Seal the joint between a cast connector box and the sheet-steel panel that closes its rear. Heights are from the underside of the robot's base, widths from the box's centreline.

The panel covers ±163 mm in width and 30 to 335 mm in height, with 6 mm corners. The box's room behind it is open over ±145 mm and from 48 to 313 mm, with 10 mm corners. Ten M6 screws cross the joint: at ±154 mm at heights 60, 185 and 300, and at ±60 mm at heights 39 and 324. The panel is 3 mm thick and ends up 4 mm from the rim. The rim is milled.

Dust and jetted water must stay out, IP65, and the joint is opened for repairs. Yearly need: 3,000.

The seal has to fill a 4 mm gap under a thin panel that gives a little between its screws. Soft closed-cell foam suits that: it follows the panel at low pressure, and water cannot soak through it. I take it 6 mm thick, so at that gap it is squeezed by a third.

It is one closed frame with no joints in the corners, where strips would leak. The outside follows the panel, the inside follows the box's room. That gives bands of 18 mm at the sides and below, and 22 mm above.

The screws pass through 10 mm holes in the band. At the sides and below, 4 mm of foam remains on each side of a hole, so the seal runs unbroken past every screw. The holes also hold the frame in place while the panel goes on.

The holes are that wide to take steel sleeves round the screws, 10 mm outside, 6.4 mm inside and 4 mm long, ten to a seal. The screws draw the panel down onto the sleeves, and these set the 4 mm gap. With nothing but foam under the panel, screws tightened firmly would crush it far beyond a third, and it would not spring back to seal again after a repair.

A steel-rule die cuts outline, opening and holes in one stroke.

The part in CadQuery (millimetres):

```python
"""Panel gasket."""

import cadquery as cq

BOX_HALF = 163
BOX_TOP = 335
BOX_FLOOR = 48
BOX_ROOM = 145
PANEL_FOOT = 30
GASKET_T = 6
SLEEVE_D = 10  # steel sleeves round the screws, 4 long, set the gap that the foam is squeezed to
PANEL_SCREWS = [(y, z) for z in (60, 185, 300) for y in (-154, 154)] + [(y, z) for z in (39, 324) for y in (-60, 60)]


def oblong(u0, u1, v0, v1, r):
    return (
        cq.Workplane("XY", origin=(u0, v0, 0))
        .box(u1 - u0, v1 - v0, GASKET_T, centered=False)
        .edges("|Z")
        .fillet(r)
    )


outline = oblong(-BOX_HALF, BOX_HALF, PANEL_FOOT, BOX_TOP, 6)
opening = oblong(-BOX_ROOM, BOX_ROOM, BOX_FLOOR, BOX_TOP - 22, 10)
holes = cq.Workplane("XY").pushPoints(PANEL_SCREWS).circle(SLEEVE_D / 2).extrude(GASKET_T)

result = outline.cut(opening).cut(holes)
```
